The elbow of a pick-and-place robot turns on this shaft. It runs in two 20 x 42 x 12 mm ball bearings in a fork, whose inner faces stand 28 mm either side of the middle; cover discs with a 25 mm bore sit just inside them, from 25 to 26.5 mm. Outside the fork a lower arm is clamped on each end, on 20 mm over a length of 40 mm centred 65 mm from the middle, and a loose 5 mm spacer sets each clamp off its bearing. One arm may push or pull with 1.2 kN, reversing 30 times a minute. The elbow is wiped with disinfectant daily. One goes into each robot, 150 a year.

Bending beside the bearing is the load that counts: 1.2 kN acts 65 - 34 = 31 mm outside the bearing's middle, so 37 N m in a 20 mm section gives 47 MPa. Stainless 303 bears that, needs no coating against the disinfectant and turns well.

The shaft is 170 mm long and symmetrical. A 24 mm collar, 56 mm long, fills the space between the bearings, and its ends are the shoulders that place both inner rings. It passes the cover discs with 0.5 mm all round.

Each bearing seat is ground to k5 for a press fit. From 40 mm outward the shaft drops to g5, so that the bearing, spacer and clamp slide over it freely. The clamps hold the arms, so the ends need no thread. Both halves are turned in turn, then all seats are ground in one holding to keep them in line. The seats run out to both ends, so this can only be done between centres, which plain end faces would not hold. Each end face therefore has a 60 degree centre hole, drilled 2.5 mm and 5.3 mm wide at its mouth. A face driver turns the shaft by one end, as a carrier clamped round it would cover a seat.

The model, in CadQuery:

```python
"""Twin shaft. Elbow A: a lower arm is clamped on each end."""

import cadquery as cq

LEAD_IN = 0.5
SHAFT_PRESS = 0.01
SHAFT_SLIP = 0.01
ELBOW_BEARING, ELBOW_BEARING_Z = (20, 42, 12, 27), 28  # 6004, in one bore through both cheeks
SHAFT_D = 20
SPACER_D = 24
TWIN_Z = 65
CLAMP_L = 40
CENTRE_D, CENTRE_MOUTH_D, CENTRE_CONE, CENTRE_DEPTH = 2.5, 5.3, 2.425, 4.6  # 60 degree centre holes, to grind all seats in one holding
ELBOW_STACK = ELBOW_BEARING_Z + ELBOW_BEARING[2]  # outer faces of the fork's bearings
JOURNAL_D = SHAFT_D + SHAFT_PRESS
SLIP_D = SHAFT_D - SHAFT_SLIP
TWIN_SHAFT_L = 2 * TWIN_Z + CLAMP_L

end = TWIN_SHAFT_L / 2
centre = [
    (CENTRE_MOUTH_D / 2, end),
    (CENTRE_D / 2, end - CENTRE_CONE),
    (CENTRE_D / 2, end - CENTRE_DEPTH),
    (0, end - CENTRE_DEPTH - 0.3 * CENTRE_D),
]
# From the collar outward, as (radius, z): the press seat of the fork's bearing, then the seat for what is slid on.
half = [
    (SPACER_D / 2, ELBOW_BEARING_Z),
    (JOURNAL_D / 2, ELBOW_BEARING_Z),
    (JOURNAL_D / 2, ELBOW_STACK),
    (SLIP_D / 2, ELBOW_STACK),
    (SLIP_D / 2, end - LEAD_IN),
    (SLIP_D / 2 - LEAD_IN, end),
] + centre  # the end face runs in to the centre hole, not to the axis
other_half = [(r, -z) for r, z in reversed(half)]

result = (
    cq.Workplane("XZ")
    .polyline(other_half + half)
    .close()
    .revolve(360, (0, 0, 0), (0, 1, 0))
)
```
